Two motors in a robot arm slide in slots to tension their belts. A fitter needs to set each motor finely by hand, and the setting must hold while the motor's screws are tightened.

Distances are from an M3 thread in the casting beside each motor:
- a 2 mm thick steel plate moves with the motor; its straight edge lies 6 mm away at mid-travel;
- the edge must be moved 1.5 mm either way;
- allow 100 N of belt pull against the setting;
- the fitter has ordinary small spanners, and reaches it from above only;
- two per arm, 400 a year.

A cam on the M3 thread does the job with one flat piece: a 12.4 mm disc whose hole lies 1.5 mm off centre. The belt pushes the cam back by the play in its hole, (3.4 − 3) / 2 = 0.2 mm, so its edge stands 12.4 / 2 − 0.2 = 6 mm away at mid-travel, and a quarter turn either way shifts that by 1.5 mm. With a 12 mm disc the plate would get only 1.3 mm of its 1.5 mm on the tight side.

It is laser cut from 2 mm DC01, as thick as the plate that it pushes, and zinc plated. The 3.4 mm hole leaves 3 mm of metal on its thin side.

A tail 5 mm wide reaches 13 mm from the screw and takes a 5.5 mm spanner; one of 5 mm may jam on the cut and plated edges. It stands square to the offset, so it also shows which way the cam is turned. The belt's pull twists the cam with at most 100 × 1.5 = 150 N mm, which the tightened M3 screw holds by friction.

The part in CadQuery (millimetres):

```python
"""Belt eccentric."""

import cadquery as cq

CLEAR = {2: 2.4, 2.5: 2.9, 3: 3.4, 4: 4.5, 5: 5.5}
SHEET = 2
TENSION = 1.5
CAM_D, CAM_TAIL = 12.4, (13, 5)  # an eccentric beside each motor's clamp plate sets the belt and backs the plate up; 0.4 of its diameter makes up for the play on its screw; its tail takes a spanner: reach, width

tail = (
    cq.Workplane("XY", origin=(-CAM_TAIL[0], 0, 0))
    .box(*CAM_TAIL, SHEET, centered=(False, True, False))
    .edges("|Z")
    .fillet(1)
)

eccentric = (
    cq.Workplane("XY")
    .center(0, TENSION)
    .circle(CAM_D / 2)
    .extrude(SHEET)
    .union(tail)
    .faces(">Z")
    .workplane(origin=(0, 0, 0))
    .hole(CLEAR[3])
)

result = eccentric
```
